- We need the rear lid of an oil-filled robot elbow, with a turning tube coming out through its middle.
- Datum: the casing's rear face, on the tube's axis; rearward is positive.
- Casing: eight-sided, 170 mm over flats, with a 150 mm bore, a step for an O-ring at its mouth, and eight M5 threads on a 168 mm circle, at the corners.
- Tube: 70 mm across, ending at +5. It runs in a 70 × 85 × 8 lip seal.
- In front, gear screws turn from −19 onward.
- Behind, a fixed hose guide sits with its front face at +6. It has a 107.7 mm round flange and three M4 screws on a 97 mm circle, at 45°, 165° and 285°.
- Two M5 posts for cable clips stand at (−55, 26) and (−36, 50).
- Loads: only cables and hose. Weld spatter outside.
- 1,500 a year.

Almost everything here is round and has to share one axis, so the cover is turned from 6061-T6 and then milled to eight sides, 169 mm over flats, to follow the casing. It carries no real load, and aluminium keeps it light at the end of the upper arm.

A spigot of 149.8 mm enters the bore by 6 mm and closes the O-ring's step. Its play lets the seal sit at most 0.1 mm off centre. The plate behind is 8 mm thick, with the screw heads sunk 4 mm.

The seal's seat is 85 mm across and 8 mm deep. A 73 mm lip in front stops the seal and still clears the tube by 1.5 mm. Behind it, a recess 108 mm across and 2 mm deep centres the hose guide.

The clip posts stand where spigot and plate together give 14 mm of metal, so their M5 threads are 9 mm deep without opening the oil room.

The part in build123d (millimetres):

```python
"""Rear cover of the elbow. z points rearward along the tube's axis, and the casing's rear face, the brief's datum, lies at z = -78."""

import math
from collections import namedtuple
from build123d import *

MIDDLE = (0, 0)
LEAD_IN = 0.5
PITCH = {3: 0.5, 4: 0.7, 5: 0.8, 6: 1, 8: 1.25, 10: 1.5, 12: 1.75, 16: 2, 20: 1.5}
CLEAR = {3: 3.4, 4: 4.5, 5: 5.5, 6: 6.6, 8: 9, 10: 11, 16: 18}


def polar(r, angle, centre=MIDDLE):
    return centre[0] + r * math.cos(math.radians(angle)), centre[1] + r * math.sin(math.radians(angle))


def circle_of(d, angles, centre=MIDDLE):
    return [polar(d / 2, angle, centre) for angle in angles]


def even(count, first=0):
    return [first + 360 * k / count for k in range(count)]


def corners(a0, a1, b0, b1):
    return [(a0, b0), (a1, b0), (a1, b1), (a0, b1)]


def octagon(flats, centre=MIDDLE):
    return circle_of(flats / math.cos(math.pi / 8), even(8, 22.5), centre)


J4_REAR_SEAL = (70, 85, 8)


def spot(axis, point, level):
    """A place from its level along an axis and its other two coordinates, in the order x, y, z."""
    place = list(point)
    place.insert("XYZ".index(axis[-1]), level)
    return Vector(*place)


def at(axis, point=MIDDLE, level=0, turn=0):
    """Puts a piece's own z along an axis such as "Y" or "-X"."""
    way = spot(axis, MIDDLE, -1 if axis[0] == "-" else 1)
    return Plane(spot(axis, point, level), x_dir=spot(axis, polar(1, turn), 0), z_dir=way).location


def grown(points, by):
    """An anticlockwise outline with every side moved outward."""
    moved = []
    for before, here, after in zip(points[-1:] + points[:-1], points, points[1:] + points[:1]):
        a, b = (Vector(here) - Vector(before)).normalized(), (Vector(after) - Vector(here)).normalized()
        reach = by / (1 + a.dot(b))
        moved.append((here[0] + (a.Y + b.Y) * reach, here[1] - (a.X + b.X) * reach))
    return moved


def section(axis, level, points, radius=0):
    """A flat outline across an axis, with one radius for all corners or one for each."""
    places = [spot(axis, point, level) for point in points]
    face = Face(Wire.make_polygon(places))
    radii = radius if isinstance(radius, list) else [radius] * len(points)
    for r in sorted(set(radii) - {0}):
        face = face.fillet_2d(r, [v for v in face.vertices() if any(q == r and (Vector(v) - p).length < 1e-5 for p, q in zip(places, radii))])
    return face


def prism(axis, points, start, end, radius=0):
    return Solid.extrude(section(axis, start, points, radius), spot(axis, MIDDLE, end - start))


def steps(*rows):
    """Corners (diameter, z) from rows of (diameter, from, to)."""
    return [corner for d, start, end in rows for corner in ((d, start), (d, end))]


def broken(profile, edge=LEAD_IN):
    """A turned outline (diameter, z), up the outside and down the bore, as (radius, z) with its square outside corners chamfered."""
    points, out = [Vector(d / 2, z) for d, z in profile], []
    for before, here, after in zip(points[-1:] + points[:-1], points, points[1:] + points[:1]):
        a, b = here - before, after - here
        size = min(edge, a.length / 3, b.length / 3)
        if here.X and size > 0.14 and a.cross(b).Z > 0 and abs(a.dot(b)) < 1e-6:
            out += [here - a.normalized() * size, here + b.normalized() * size]
        else:
            out.append(here)
    return [(p.X, p.Y) for p in out]


def turned(profile, edge=LEAD_IN):
    return Solid.revolve(section("Y", 0, broken(profile, edge)), 360, Axis.Z)


COVE = 4
Cut = namedtuple("Cut", "kind axis points d start end")


def cutters(cut):
    kind, axis, points, d, start, end = cut
    depth, inward = abs(end - start), axis if end > start else "-" + axis
    if kind == "face":
        return [prism(axis, points, start, end, d / 2)]
    if kind == "outline":
        return [prism(axis, grown(points, 3), start, end) - prism(axis, points, start, end, d)]
    if kind in ("slot", "mark"):
        a, b = Vector(points[0]), Vector(points[1])
        along = (b - a).normalized() * (d / 2)
        across = Vector(-along.Y, along.X)
        p = [spot(axis, (q.X, q.Y), start) for q in (a + across, a - along, a - across, b - across, b + along, b + across)]
        rim = Wire([Edge.make_three_point_arc(*p[:3]), Edge.make_line(p[2], p[3]), Edge.make_three_point_arc(*p[3:]), Edge.make_line(p[5], p[0])])
        return [Solid.extrude(Face(rim), spot(axis, MIDDLE, end - start))]
    if kind == "cove":
        rim = section("Y", 0, corners(d[0] / 2, d[1] / 2, 0, depth), [0, 0, 0, COVE])
        return [Solid.revolve(rim, 360, Axis.Z).moved(at(inward, points[0], start))]
    if kind == "groove":
        profile = steps((d[1], 0, depth), (d[0], depth, 0))
    elif kind == "tap":
        floor = depth + 2 * PITCH[d]
        profile = steps((d, 0, depth), (d - PITCH[d], depth, floor), (0, floor, 0))
    elif kind == "ream":
        profile = steps((d, 0, depth), (d - 0.2, depth, depth + 0.6), (0, depth + 0.6 + 0.18 * (d - 0.2), 0))
    elif kind == "bore":
        profile = [(d + 2 * LEAD_IN, 0), (d, LEAD_IN), (d, depth), (0, depth), (0, 0)]
    else:
        profile = steps((d, 0, depth), (0, depth, 0))
    tool = turned(profile, 0)
    return [tool.moved(at(inward, point, start)) for point in points]


def machine(cuts):
    for cut in cuts:
        add(cutters(cut), mode=Mode.SUBTRACT)


DRUM_REAR = -78
DRUM = 170
J4_ROOM = 150
J4_COVER_SCREWS = circle_of(168, even(8, 22.5))
J4_COVER_FACE, J4_COVER_OUTLINE, LID_CORNER = DRUM_REAR + 8, octagon(DRUM - 1), 10
GUIDE_SEAT, GUIDE_FLANGE, GUIDE_SCREWS = J4_COVER_FACE - 2, 108, circle_of(97, even(3, 45))
J4_COVER = steps((J4_ROOM - 0.2, DRUM_REAR - 6, DRUM_REAR), (184, DRUM_REAR, J4_COVER_FACE), (GUIDE_FLANGE, J4_COVER_FACE, GUIDE_SEAT), (J4_REAR_SEAL[1], GUIDE_SEAT, DRUM_REAR - 2),
                 (J4_REAR_SEAL[0] + 3, DRUM_REAR - 2, DRUM_REAR - 6))
J4_COVER_SEAT, LINK_CLIP_POSTS = J4_COVER_FACE - 4, [(-55, 26), (-36, 50)]
J4_COVER_CUTS = [Cut("sink", "Z", J4_COVER_SCREWS, 9.5, J4_COVER_FACE, J4_COVER_SEAT), Cut("drill", "Z", J4_COVER_SCREWS, CLEAR[5], J4_COVER_SEAT, DRUM_REAR),
                 Cut("tap", "Z", LINK_CLIP_POSTS, 5, J4_COVER_FACE, J4_COVER_FACE - 9), Cut("tap", "Z", GUIDE_SCREWS, 4, GUIDE_SEAT, GUIDE_SEAT - 7)]
profile = J4_COVER
outline = J4_COVER_OUTLINE
cuts = J4_COVER_CUTS

with BuildPart() as lid:
    revolve(section("Y", 0, broken(profile)), Axis.Z)
    add(prism("Z", outline, -200, 200, LID_CORNER), mode=Mode.INTERSECT)
    machine(cuts)

result = lid.part
```
